- Rear housing of a drone's nose camera, tilted by finger from level to straight down, 90 degrees, and stopped at both ends.
- Datum: the tilt axis, camera level, in mm.
- It hangs between two bearing cheeks with 4.4 bores split on the axis. Their inner faces stand at x = ±9.85 above the axis and ±9.65 below it, their outer faces at up to ±11.5. Side walls stand at x = ±12.4.
- Fixed walls lie 5.05 above the axis and 5.05 behind it. Below and in front is free. For the camera's cable, a slot 6 wide, at x = ±3, runs through the wall behind and on through the wall above to 1 ahead of the axis.
- An O-ring of 4 bore and 1 cord goes on each side, between housing and cheek, and must be squeezed lightly to hold the tilt.
- Camera module: 14.4 x 7, its back 2.5 ahead of the axis, with a flat cable leaving rearward.
- A front frame is cemented on 6.5 ahead of the axis. Its locating lip is 15.6 x 7.6.
- 100,000 a year.

The fixed walls above and behind can serve as stops if the housing has the right outline. I make its back a half cylinder of 4.8 mm radius, which nominally stands 0.25 mm clear of both walls, and its front a box with flats 5 mm from the axis. Level, the upper flat meets the wall above. Turned down, the lower flat meets the wall behind. No separate stop is needed.

The back is smaller than the flats because the trunnions' play lets the housing shift 0.1 mm: with a radius of 5 mm it would stand only 0.05 mm clear, and could rub on both walls. At 4.8 mm it leaves 0.15 mm even with the play taken up. Inside, its radius is 3.6 mm, which keeps its wall at 1.2 mm, with 1 mm at the small step to the box. Only the rear edges of the flats can still touch the walls, within about 8 degrees of each stop.

The housing is 18 mm wide, which leaves 0.85 mm to each cheek above the axis and 0.65 mm below. The 1 mm O-ring is squeezed by 0.15 to 0.35 mm there and gives the friction. Trunnions of 4.2 mm run in the 4.4 mm bores and reach just past the cheeks.

It is ABS with 1.2 mm walls because it is handled. The mould parts through the trunnions, so they come out round without slides. A 5.6 x 3 mm opening in the back passes the flat cable.

The model, in CadQuery:

```python
"""Camera shell. About the pivot, z forward, y down."""

import cadquery as cq

STOUT_WALL = 1.2
TRUNNION_D = 4.2
CAMERA_HALF = 9
CAMERA_R = 5  # to the flats, which meet the fixed walls as stops
BACK_R = 4.8  # clears those walls by more than the trunnions' play
CAMERA_RIM = 6.5
CHEEK = (9.85, 11.25)


def tiers(half_x, half_y, low, high):
    """A straight loft through one centred rectangle at two (height, inset)."""
    (z0, inset0), (z1, inset1) = low, high
    return (
        cq.Workplane("XY", origin=(0, 0, z0))
        .rect(2 * (half_x - inset0), 2 * (half_y - inset0))
        .workplane(offset=z1 - z0)
        .rect(2 * (half_x - inset1), 2 * (half_y - inset1))
        .loft(ruled=True)
    )


def shell_body(wall):
    """The round back and square front, moved in by wall."""
    half, r = CAMERA_HALF - wall, CAMERA_R - wall
    return (
        cq.Workplane("YZ")
        .circle(BACK_R - wall)
        .extrude(CAMERA_HALF + 0.5, both=True)
        .intersect(tiers(half, r + 1, (-CAMERA_R - 1, 0.1), (0, 0)))
        .union(tiers(half, r, (0, 0), (CAMERA_RIM, -0.07 if wall else 0.07)))
    )


part = shell_body(0).cut(shell_body(STOUT_WALL))

for side in (1, -1):
    trunnion = (
        cq.Workplane("YZ", origin=(side * (CAMERA_HALF - 0.4), 0, 0))
        .circle(TRUNNION_D / 2)
        .extrude(side * (CHEEK[1] - CAMERA_HALF + 0.8))
    )
    part = part.union(trunnion)

# way for the flat cable
part = part.cut(
    cq.Workplane("XY", origin=(0, -1, -CAMERA_R - 1))
    .box(5.6, 3, CAMERA_R + 1, centered=(True, False, False))
)

result = part
```
